Helium at 21 bar enters a cold head through a tube that lies along the side of its aluminium case. Design the flange between the two.

Datum is the centre of the case's Ø5 port; x runs along the face toward the hose, y up the face. A 9 × 2 mm O-ring sits round the port in a recess of the case, Ø13.3 outside. The case has M5 threads at (−19, 7) and (17, −16), for bolts with 8 mm hexagon heads. The case ends 25 mm from the port toward the hose and 18 mm above it.

The tube is 304L, Ø17, and runs along x; its hose end, from x 53 to 72, is Ø24. A flat on the tube, 13 mm wide and cut from x −11 to 24, rests on the flange, and the tube's own Ø5 port opens at the datum. The joint between tube and flange must be helium-tight and permanent. We build 300 pumps a year, with one flange each.

Two bolts, a port and a flat seal need only a plate, so the flange is laser cut from 5 mm 304L, the tube's own material, and brazed to it.

Each bolt hole, Ø5.5, has 7 mm of plate round its centre. Between the bolts the outline widens round the port: its nearest edge is 14 mm from the port's centre, so at least 7 mm of land lies outside the O-ring's recess.

Pressure in the recess lifts the flange with 139 mm² × 2.1 MPa = 292 N. Across the 42.7 mm between bolts that bends it by 292 × 42.7 / 4 = 3.1 N·m. The section through the port, about 28 mm wide without the hole, sees some 30 MPa.

Brazing heat can warp the plate and leaves scale, and either would let helium past the O-ring. The sealing face is therefore cut with stock; after brazing it is ground, which leaves the plate 4.8 mm thick, and lapped to Ra 0.4. The tube's axis is then 4.8 + 5.5 = 10.3 mm from this face, so its Ø24 end reaches 1.7 mm past it: wheel and lap must stop short of x 53.

CAD program (build123d, mm):

```python
"""Supply flange."""

from build123d import *

CLEAR = {3: 3.4, 4: 4.5, 5: 5.5, 6: 6.4}  # screw: clearance hole
PORT_D = 5
PAD_T = 4.8
PAD_R = 7
PAD_BOLTS = [(-19, 7), (17, -16)]


def boss(d, z0, z1, at=((0, 0),), plane=Plane.XY, mode=Mode.ADD):
    with BuildSketch(plane.offset(z0)) as sketch:
        with Locations(*at):
            Circle(d / 2)
    extrude(sketch.sketch, z1 - z0, mode=mode)


def hole(d, z0, z1, at=((0, 0),), plane=Plane.XY):
    boss(d, z0, z1, at, plane, Mode.SUBTRACT)


with BuildPart() as part:
    with BuildSketch():
        (x0, y0), (x1, y1) = PAD_BOLTS
        Polygon((x0, y0), (-PAD_R, -PAD_R), (x1, y1), (PAD_R, PAD_R), align=None)
        offset(amount=PAD_R)
    extrude(amount=PAD_T)
    hole(CLEAR[5], 0, PAD_T, PAD_BOLTS)
    hole(PORT_D, 0, PAD_T)

result = part.part
```
